Children want to load things on the robot's back: paper balls, a bead, a coin. Please design the open bin for that.

Take the origin on the torso's rear stand, on the centre line, 24.5 mm behind the toy's middle; y to the tail, z up; mm. The stand's flat top is z 0, reaches x ±17.3 and ends at y 6.3. Behind it a deck lies at z −9 as far as y 14, where its edge has a 3 mm radius.

Screws of 2 mm, 6 long, come up through 1.4 mm walls: two at (±13, 2.3) through the stand, two at (±13, 9.2) through the deck. The head's back reaches y −4.5, so stay behind y −1. The gift box ends at y 50.

The bin is also a handle. Allow 10 N upward at its tail edge. It's dark, gets dropped, and we build 200,000 a year.

As a handle the bin is a lever on four screws, so their spacing matters more than wall thickness. Pulled up with 10 N at 38.5 mm, it turns about its front edge, and each rear screw sees about 20 N. Each reaches 4.6 mm into the plastic.

The bin is an ABS moulding with 1.2 mm walls. It is a scoop about 43 mm wide and 38.5 long, with a rim that climbs from 8.2 mm at the front to 16.7 at the tail. The floor rises behind the stand, so loads slide forward toward the screws.

Two bosses stand inside over the front screws. Two legs, 4.4 mm across, reach down 9 mm to the deck for the rear ones. A rib on each side, 1.2 mm thick, ties boss and leg to the rising floor. Inside corners between the walls have a 0.6 mm radius. The mould parts along the sloping rim, on the widest line of its round, so no slide is needed.

The roots of ribs, bosses and legs have a 0.4 mm radius, because ABS cracks from a sharp root when the toy is dropped. Only the bosses' tops meet the front wall squarely; less than 2 mm of wall stands over them, so it has little leverage there. The rim's outer edge is rounded by 0.4 mm too. Left sharp, it would be an edge of about 65° at the tail, where fingers pull. The outer corners that run into the rim have the same round, so that no point is left where they meet it.

The model, in build123d:

```python
"""Back bin."""

from functools import cache
from math import radians, tan
from build123d import *

THIN = 1.2  # inner walls and small pieces
DRAFT = 1
FINE_DRAFT = 0.5  # ribs, bosses and bores
COVE_R, RIB_COVE_R = 0.6, 0.4  # inside corners between walls, and at the roots of ribs, bosses and legs
PILOT_D = 1.6
BOSS_D = 4.2
PILOT_DEPTH = 5.6
DECK_TOP = 24
STAND_TOP = 33
BIN_FOOT, BIN_FRONT, BIN_TAIL = (17.3, 6.3), (21.7, 8.2), (21.5, 38.5, 16.8)  # (half width, length), (half width, height), (half width, length, height)
BIN_TAIL_LIP, BIN_CORNER = 2.6, 2.8
BIN_RIM_R = 0.4  # round of the rim's outer edge, where fingers pull, and of the outer corners that run into it
BIN_SCREW_X, BIN_BOSS_Y, BIN_LEG_Y, BIN_BOSS_TOP = 13, 2.3, 9.2, 6.6  # two bosses on the stand, two legs on the deck
SIDES = (1, -1)  # left, right
LOW = (Align.CENTER, Align.CENTER, Align.MIN)


def both(shape):
    """A feature and its mirror image on the other side."""
    return [shape, shape.mirror(Plane.YZ)]


def grown(sketch, zs, draft):
    """A sketch grown from height zs[0] to zs[1], up or down, narrowing by the draft."""
    with BuildPart() as feature:
        extrude(sketch, amount=abs(zs[1] - zs[0]), dir=(0, 0, 1), taper=draft)
    solid = feature.part if zs[1] > zs[0] else feature.part.mirror(Plane.XY)
    return Pos(Z=zs[0]) * solid


def rib(xs, ys, zs, draft=FINE_DRAFT):
    with BuildSketch() as foot:
        with Locations((sum(xs) / 2, sum(ys) / 2)):
            Rectangle(abs(xs[1] - xs[0]), abs(ys[1] - ys[0]))
    return grown(foot.sketch, zs, draft)


def boss(at, d, zs, draft=FINE_DRAFT):
    """A round boss, or the core pin of a hole, d across at zs[0]."""
    height = abs(zs[1] - zs[0])
    with BuildPart() as feature:
        with Locations(Plane((*at, zs[0]), x_dir=(1, 0, 0), z_dir=(0, 0, zs[1] - zs[0]))):
            if draft:
                Cone(d / 2, d / 2 - height * tan(radians(draft)), height, align=LOW)
            else:
                Cylinder(d / 2, height, align=LOW)
    return feature.part


def pilot(at, zs, draft=FINE_DRAFT):
    """The cored hole in which a screw forms its thread: PILOT_D across, 2 mm under its mouth at zs[0]."""
    return boss(at, PILOT_D + 4 * tan(radians(draft)), zs, draft)


def coved(room, way=1, r=COVE_R):
    """A hollow with all its corners rounded but for its mouth; its closed end lies up (way 1) or down (-1)."""
    mouth = room.faces().sort_by(Axis.Z)[0 if way > 0 else -1].edges()
    return room.fillet(r, [edge for edge in room.edges() if edge not in mouth])


def bin_rim():
    return Plane((0, 0, BIN_FRONT[1]), x_dir=(1, 0, 0), z_dir=(0, BIN_FRONT[1] - BIN_TAIL[2], BIN_TAIL[1]))


@cache
def bin_body(inset=0):
    """The bin as a solid scoop."""
    tail_x, tail_y, tail_z = BIN_TAIL
    foot, front, tail = Vector(BIN_FOOT[0], 0, 0), Vector(BIN_FRONT[0], 0, BIN_FRONT[1]), Vector(BIN_TAIL)
    flank = Plane(foot, z_dir=(tail - foot).cross(front - foot))
    corner = Plane((tail_x - BIN_CORNER, tail_y, tail_z), z_dir=(1, 1, -0.4))
    lean = tan(radians(2 * DRAFT))
    with BuildPart() as body:
        with BuildSketch(Plane.YZ):
            Polygon((0, 0), (BIN_FOOT[1], 0), (tail_y - 0.5, tail_z - BIN_TAIL_LIP), (tail_y + 1, tail_z + 5), (-lean * (tail_z + 5), tail_z + 5), align=None)
            if inset:
                offset(amount=-inset, kind=Kind.INTERSECTION)
        extrude(amount=2 * tail_x, both=True)
        for plane in (flank, corner):
            for side in SIDES:
                normal = Vector(side * plane.z_dir.X, plane.z_dir.Y, plane.z_dir.Z)
                split(bisect_by=Plane((side * plane.origin.X, plane.origin.Y, plane.origin.Z), z_dir=normal).offset(-inset), keep=Keep.BOTTOM)
    return body.part


@cache
def make_bin():
    at_boss, at_leg, deck = (BIN_SCREW_X, BIN_BOSS_Y), (BIN_SCREW_X, BIN_LEG_Y), DECK_TOP - STAND_TOP
    hollow, level = coved(bin_body(THIN), -1), Plane.XY.offset(BIN_BOSS_TOP)
    with BuildPart() as room:  # the hollow up to the level tops of ribs and bosses, less what stands in it
        add(hollow)
        split(bisect_by=level, keep=Keep.BOTTOM)
        ribs = both(rib((BIN_SCREW_X - THIN / 2, BIN_SCREW_X + THIN / 2), (0, BIN_TAIL[1]), (0, 2 * BIN_BOSS_TOP)))
        bosses = both(Pos(*at_boss) * Rot(Z=90) * boss((0, 0), BOSS_D + 0.2, (THIN / 2, 2 * BIN_BOSS_TOP)))
        add([*ribs, *bosses], mode=Mode.SUBTRACT)
        fillet([edge for edge in room.edges(Select.NEW) if edge.center().Z < BIN_BOSS_TOP - RIB_COVE_R], RIB_COVE_R)
    with BuildPart() as scoop:
        add(bin_body())
        split(bisect_by=bin_rim(), keep=Keep.BOTTOM)
        rim = scoop.faces().sort_by(Axis((0, 0, 0), bin_rim().z_dir))[-1].edges()
        upright = [edge for edge in scoop.edges() if abs((edge % 0.5).Z) > 0.5]  # the outer corners between the walls
        fillet([*rim, *upright], BIN_RIM_R)
        add(both(boss(at_leg, BOSS_D + 0.2, (deck, BIN_BOSS_TOP), -FINE_DRAFT)))
        fillet([edge for edge in scoop.edges() if abs(edge.center().Y - BIN_LEG_Y) < BOSS_D / 2 + 0.3 and edge.center().Z > 0], RIB_COVE_R)  # the legs' roots
        add([room.part, hollow.split(level, Keep.TOP)], mode=Mode.SUBTRACT)  # leaves two ribs and two bosses
        add([*both(pilot(at_boss, (0, PILOT_DEPTH - 0.2))), *both(pilot(at_leg, (deck, 0.3)))], mode=Mode.SUBTRACT)
    return scoop.part


result = make_bin()
```
